The last moving part of a welding robot carries the torch and turns it. Distances are in mm from the wrist centre, along the turning axis.

- Tool side: ISO 9409-1-40-4-M6, face at 85: 50 outside, 25 H7 bore, four M6 and one 6 H7 dowel hole on a 40 circle.
- Ball bearings: two, sealed, 20 x 37 x 9, at 34 to 43 and 63 to 72, with a sleeve between their inner rings.
- Bearing retainer: a fixed nut ending at 74.5, with a 32 opening.
- Lock nut: M20 x 1, 6 thick, behind the rear bearing, set in thread locker.
- Drive: mitre gear, module 1.5, 20 teeth, 7 wide, 12 bore, from 11 to 27, with a parallel key 4 x 4 x 10 centred at 19.
- Load: 5 kg centred 100 in front of the face and 50 off the axis; 12 Nm peak; ±300° at 280°/s.
- Its zero position must be visible, against a dot on the housing that carries the bearings.
- Spatter in front, grease behind; 1,000 a year.

Flange and spindle are one turned piece of 42CrMo4, so the tool face can be ground true to the bearing seats. Blackening gives the exposed face some protection.

The payload's centre lies 128 mm from the front bearing's middle, a moment of up to 6.3 Nm. With the bearings 29 mm apart, this puts about 260 N on the front one and 220 N on the rear one. The drive adds far more: at 12 Nm the mitre gear's teeth push with about 960 N at their mean radius of 12.5 mm, 26 mm behind the rear bearing's middle. Together with the payload that makes up to 2.1 kN on the rear bearing and 1.1 kN on the front one, within the static rating of about 3.6 kN that bearings of this size have.

The flange is 10 mm thick and starts 0.5 mm in front of the fixed nut. A 24 mm neck passes the nut's opening and forms the shoulder for the front bearing. From there one 20 mm seat takes both bearings and the sleeve. The lock nut clamps them from behind, on a thread with a relief groove at its end.

The 12 mm tail takes the mitre gear with a press fit and a key. At 12 Nm its 9.5 mm core sees 71 MPa of shear, and up to 131 MPa of bending from the tooth force 11.5 mm behind the keyway's front end. Together they equal 180 MPa of tension, against a yield of 650 MPa for quenched and tempered bar of this size. A drilled dot on the rim marks zero.

The model, in CadQuery:

```python
"""Tool flange."""

import cadquery as cq

FLANGE_OUT = 85
K6 = 0.012
HUB_PRESS = 0.025
LEAD_IN = 0.6
B6904 = (20, 37, 9)

CROSS_BEARING_AT = 27
FLANGE_BEARINGS_AT, FLANGE_THREAD = (34, 63), (20, 1)
KEY_SIZE, KEY_LENGTH, KEY_AT, KEY_FLOOR, KEY_ROOF = 4, 10, 19, 3.5, 7.8  # DIN 6885
MITRE_BORE = 12
MITRE_FRONT = 11
FLANGE_D, FLANGE_BORE, FLANGE_SCREWS, FLANGE_DOWEL = 50, 25, (40, 4, 45), (0, 20)  # ISO 9409-1-40-4-M6
ZERO_MARK = (3, 1)  # diameter and depth of a drilled dot; at zero the flange's stands in line with the housing's

rear, front = FLANGE_BEARINGS_AT
edge = 0.4
hub_r = (MITRE_BORE + HUB_PRESS) / 2
thread_r = FLANGE_THREAD[0] / 2
seat_r = (B6904[0] + K6) / 2
shoulder_r = 24 / 2
flange_r = FLANGE_D / 2
shoulder_at = front + B6904[2]
flange_at = FLANGE_OUT - 10

# the turned piece: (radius, z)
profile = [
    (0, MITRE_FRONT),
    (hub_r - edge, MITRE_FRONT),
    (hub_r, MITRE_FRONT + edge),
    (hub_r, CROSS_BEARING_AT),
    (thread_r - edge, CROSS_BEARING_AT),
    (thread_r, CROSS_BEARING_AT + edge),
    (thread_r, rear - 1),
    (9.2, rear - 1),  # thread relief
    (9.2, rear + 1),
    (seat_r, rear + 1),
    (seat_r, shoulder_at),
    (shoulder_r - edge, shoulder_at),
    (shoulder_r, shoulder_at + edge),
    (shoulder_r, flange_at),
    (flange_r - edge, flange_at),
    (flange_r, flange_at + edge),
    (flange_r, FLANGE_OUT - edge),
    (flange_r - edge, FLANGE_OUT),
    (0, FLANGE_OUT),
]
body = cq.Workplane("XZ").polyline(profile).close().revolve(360, (0, 0, 0), (0, 1, 0))

# centring bore with its lead-in
body = (
    body.copyWorkplane(cq.Workplane("XY", origin=(0, 0, FLANGE_OUT)))
    .circle(FLANGE_BORE / 2)
    .cutBlind(-6)
    .faces(">Z")
    .edges(cq.selectors.RadiusNthSelector(0))
    .chamfer(LEAD_IN)
)

# screw and dowel holes
pitch_circle, count, start = FLANGE_SCREWS
screws = (
    cq.Workplane("XY", origin=(0, 0, flange_at))
    .polarArray(pitch_circle / 2, start, 360, count)
    .circle(6 / 2)
    .extrude(FLANGE_OUT - flange_at)
)
dowel = (
    cq.Workplane("XY", origin=(0, 0, flange_at))
    .pushPoints([FLANGE_DOWEL])
    .circle(6 / 2)
    .extrude(FLANGE_OUT - flange_at)
)

keyway = (
    cq.Workplane("YZ", origin=(KEY_FLOOR, 0, KEY_AT))
    .slot2D(KEY_LENGTH, KEY_SIZE, 90)
    .extrude(KEY_ROOF - KEY_FLOOR)
)

zero_mark = (
    cq.Workplane("YZ", origin=(-flange_r - 1, 0, FLANGE_OUT - 5))
    .circle(ZERO_MARK[0] / 2)
    .extrude(1 + ZERO_MARK[1])
)

result = body.cut(screws).cut(dowel).cut(keyway).cut(zero_mark)
```
